A 15 mm steel shaft, 1.5 m long and held only near its ends, turns at up to 2,800 rpm inside a drawn tube of 18 mm bore, which turns on its own at up to 2,150 rpm either way. The shaft must be steadied at two places along the robot forearm so that it does not whirl, without the tube's rough bore binding on it. Nothing but the shaft's own weight and imbalance loads these supports. They can't be reached for greasing once the forearm is closed, and 400 are needed each year.

A 15 mm steel shaft on a free span of 1.5 m whirls near 800 rpm, far below its 2,800. Two supports cut the spans to about 0.5 m, and since the speed rises with the inverse square, the limit goes to some 7,000 rpm.

The gap between shaft and tube is only 1.5 mm, too little for a ball bearing, and no grease gets there later. Oil-filled sintered bronze brings its own lubricant.

The bush is 25 mm long. Its bore is 15.05 mm, which leaves a film for the retaining compound that fixes it on the shaft. Outside it is 17.7 mm, 0.3 under the tube's bore, since a drawn bore is neither quite round nor straight. It is turned from bar, with chamfers of 0.5 mm that help it into the tube.

The model, in CadQuery:

```python
"""J6 steady bush."""

import cadquery as cq

SHAFTS = {"J5": (30, 18), "J6": (15, 0)}  # outside, bore
TUBE_ROUND = {"J6": "J5"}  # a lip seal in each tube's mouth runs on the shaft within
LENGTH = 25
EDGE = 0.5

axis = "J6"
outside = SHAFTS[TUBE_ROUND[axis]][1] - 0.3
bore = SHAFTS[axis][0] + 0.05

bush = (
    cq.Workplane("XY")
    .circle(outside / 2)
    .circle(bore / 2)
    .extrude(LENGTH)
    .faces("<Z or >Z")
    .edges()
    .chamfer(EDGE)
)

result = bush
```
